A crossed roller bearing carries a robot's forearm, and its outer ring is split, so it must be clamped squarely all round. Please design what clamps it.

The bearing is 130 mm outside and 16 mm wide, and its outer ring is 108.5 mm inside. It sits in an aluminium housing with 0.05 mm standing proud of the seat. Round it lies a flat face, in a recess 150 mm across and 12 mm deep; this face may be tapped. A shaft of 98 mm diameter turns through the middle.

The forearm puts a tilting moment of about 100 N m on the bearing at rest; count on 200 N m when it accelerates. Everything runs in grease, and nothing may stand out of the recess. Yearly need: 300.

A split bearing ring wants even pressure, and there are only 10 mm of housing between bearing and recess wall. A plain steel ring with many small screws suits that. It is turned from C45 tube, parted off and faced.

Outside it measures 149 mm, to drop into the recess. The 118 mm bore laps 6 mm over the bearing's outer ring and clears the shaft by 10 mm.

Twelve M4 stand on a 140 mm circle, 37 mm apart, so the 6 mm thick ring hardly bows between them. Their 7 mm heads fit on the ring, and ring and heads together take 10 of the 12 mm depth. The worst screw carries 4 × 200 / (12 × 0.14) = 480 N from the tilting moment, a small part of an M4's preload.

As the bearing stands 0.05 mm proud, the ring presses on it before it can touch the housing.

CAD program (OpenSCAD, mm):

```openscad
// J4 clamp ring.

$fn = 240;

CLEAR = 4.5;  // M4, ISO 273 medium
LEAD = 0.5;  // lead-in of bores and pilots
J4_SHOULDER_BORE = 118;
J4_CLAMP_D = 149;
J4_CLAMP_T = 6;
BOLT_CIRCLE = 140;
BOLT_COUNT = 12;
BOLT_START = 15;
eps = 0.05;

// A turned ring with its square outside corners chamfered.
module turned_ring(d, bore, t, edge = LEAD) {
    ro = d / 2;
    ri = bore / 2;
    rotate_extrude()
        polygon([
            [ro - edge, 0], [ro, edge],
            [ro, t - edge], [ro - edge, t],
            [ri + edge, t], [ri, t - edge],
            [ri, edge], [ri + edge, 0]
        ]);
}

module ring(circle, count, start = 0) {
    for (k = [0 : count - 1])
        rotate([0, 0, start + 360 * k / count])
            translate([circle / 2, 0, 0])
                children();
}

difference() {
    turned_ring(J4_CLAMP_D, J4_SHOULDER_BORE, J4_CLAMP_T);
    ring(BOLT_CIRCLE, BOLT_COUNT, BOLT_START)
        translate([0, 0, -eps])
            cylinder(d = CLEAR, h = J4_CLAMP_T + 2 * eps, $fn = 96);
}
```
